The camera of a toy drone is aimed by hand and hangs under a battery door. We need the link between the two, 100,000 a year. Datum: the tilt axis; x across from the middle, y up, z forward.

- Door: underside at y = 8.5. Four hooks hang from it, with stems at x 9.1 to 10.3 and tips out to 12.4. The gap above the tips is 1.5 mm, and the tips are 1.1 mm thick. They span z 6.5 to 11.1 and -5.4 to -0.8.
- The part slides on forward. A catch on the door then snaps down behind z = -6.6.
- Camera: two clamping eyes for a 2.6 mm axle, 4.6 mm across, at x 7.15 to 9.85 on each side. Its flat top lies 1.8 mm below the axis when level, and falls by 0.6 degrees toward the front, to 1.9 mm at z = 9.5. Its round back, of 20 mm radius about a line 21.8 mm below the axis, rises as it tilts.
- Tilt: stopped at level and at 45 degrees down.
- The camera weighs about 14 g, and hard landings hit it.

Nylon suits a part that is both a bearing and a crash link: it is tough and wears well under the clamping eyes. One moulding holds tray, knuckles and axle, so there is no pin to fit.

The tray is 29 mm wide and 18.9 mm long, open in front. Two lips, 1.25 mm thick at the rear and thinned by the draft to 1.03 mm at the front, slide into the 1.5 mm gaps above the hooks' tips. The rear wall runs up against the rear hooks, just as the door's catch snaps down behind it.

Below the tray two short lengths of axle bridge the gaps between three knuckles, which leave 0.15 mm beside each eye. Each length is free only over the 3 mm where an eye sits, and bends little.

The middle knuckle carries a toe that reaches 9.5 mm forward and rests on the camera's top when it is level. The tray's rear edge meets the camera's round back at 45 degrees. The middle knuckle is hollowed from behind to avoid a thick lump.

CAD program (FreeCAD, mm):

```python
"""Camera bracket. A tray that slides on the door's hooks, over three knuckles and the tilt axle, which is its origin."""

import math
import FreeCAD as App
import Part
from FreeCAD import Vector

SEAM = 95
WALL = 0.95
DRAFT = 0.6
SHUT_OFF = 3  # the lean of an edge beside which the halves of a mould shut on each other
BELLY = -29.7
HOOK_X = (9.1, 10.3, 12.4)
HOOK_GAP = 1.5
CAMERA_AT = (4, -1.5, 35)
CAMERA_W = 40
TILT_Y = 21.8
AXLE_D = 2.6
EYE_X = (7.15, 9.85)
BRACKET_W, BRACKET_FRONT, BRACKET_REAR, BRACKET_FLOOR, BRACKET_WALL = 29, 12.5, -6.4, 2.4, 0.95
FOOT_L, TOE_W = 9.5, 13.8  # the middle knuckle's toe stops the camera level
BRACKET_TOP = SEAM + BELLY - 0.1 - CAMERA_AT[2] - TILT_Y


def slope(degrees):
    return math.tan(math.radians(degrees))


def about(middle, width):
    return middle - width / 2, middle + width / 2


def rectangle(x, y, z, inset=0):
    (x0, x1), (y0, y1) = sorted(x), sorted(y)
    x0, x1, y0, y1 = x0 + inset, x1 - inset, y0 + inset, y1 - inset
    return polygon(Vector(x0, y0, z), Vector(x1, y0, z), Vector(x1, y1, z), Vector(x0, y1, z))


def polygon(*points):
    return Part.makePolygon([*points, points[0]])


def block(x, y, z, draft):
    """A block that has its full outline at the start of z, and narrows toward the end by its draft."""
    start, end = z
    inset = abs(end - start) * slope(draft)
    return Part.makeLoft([rectangle(x, y, start), rectangle(x, y, end, inset)], True, True)


half, clear, knuckle, toe = BRACKET_W / 2, 0.15, 1.7, CAMERA_W / 2 - FOOT_L * slope(DRAFT) - TILT_Y


def knuckle_bar(across):
    x, diagonal = min(across), knuckle * math.sqrt(0.5)
    top = BRACKET_FLOOR + 0.3
    corners = [Vector(x, 0, -knuckle), Vector(x, top, -knuckle), Vector(x, top, 0), Vector(x, knuckle, 0)]
    arc = Part.Arc(corners[-1], Vector(x, -diagonal, diagonal), corners[0]).toShape()
    lines = [Part.LineSegment(a, b).toShape() for a, b in zip(corners, corners[1:])]
    return Part.Face(Part.Wire([arc, *lines])).extrude(Vector(max(across) - x, 0, 0))


def room_outline(z, spread=0):
    lip, slot = BRACKET_TOP - HOOK_GAP + 0.2, HOOK_X[1] + 0.2
    side = half - BRACKET_WALL + spread
    room = [
        (side, BRACKET_FLOOR + BRACKET_WALL - spread),
        (side, lip + spread),
        (slot + spread, lip + spread),
        (slot + spread, BRACKET_TOP + 1 + spread),
    ]
    return polygon(*[Vector(x, y, z) for x, y in room + [(-x, y) for x, y in room[::-1]]])


parts = [block((-half, half), (BRACKET_FLOOR, BRACKET_TOP), (0, end), 0.5) for end in (BRACKET_FRONT, BRACKET_REAR)]
middle, *outer = (about(0, 2 * (EYE_X[0] - clear)), *[(side * (EYE_X[1] + clear), side * (half - 0.5)) for side in (1, -1)])
for across in (middle, *outer):
    parts.append(knuckle_bar(across))
for across in outer:
    parts.append(block(across, (-knuckle, BRACKET_FLOOR + 0.3), (0, 2), 0.5))
parts.append(block(middle, (-knuckle, BRACKET_FLOOR + 0.3), (0, FOOT_L), 0.5))

toe_outline = polygon(*[
    Vector(middle[0], y, z)
    for y, z in ((-knuckle, 0), (toe, FOOT_L), (0.3 - knuckle, FOOT_L), (0.3 - knuckle, 0))
])
toe_wedge = Part.Face(toe_outline).extrude(Vector(middle[1] - middle[0], 0, 0))
parts.append(toe_wedge.common(block(about(0, TOE_W), about(0, TOE_W), (0, FOOT_L + 1), SHUT_OFF)))

axle_l = BRACKET_W - 2
parts.append(Part.makeCylinder(AXLE_D / 2, axle_l, Vector(-axle_l / 2, 0, 0), Vector(1, 0, 0)))

bracket = parts[0]
for part in parts[1:]:
    bracket = bracket.fuse(part).removeSplitter()

bracket = bracket.cut(block(about(0, 2 * EYE_X[0] - 2.3), (0.9 - knuckle, BRACKET_FLOOR), (-3, FOOT_L - 1), 0.5))

room_start, room_end = BRACKET_REAR + WALL, BRACKET_FRONT + 1
room_spread = (room_end - room_start) * slope(0.5)
bracket = bracket.cut(Part.makeLoft([room_outline(room_start), room_outline(room_end, room_spread)], True, True))

result = bracket.removeSplitter()
Part.show(result)
```
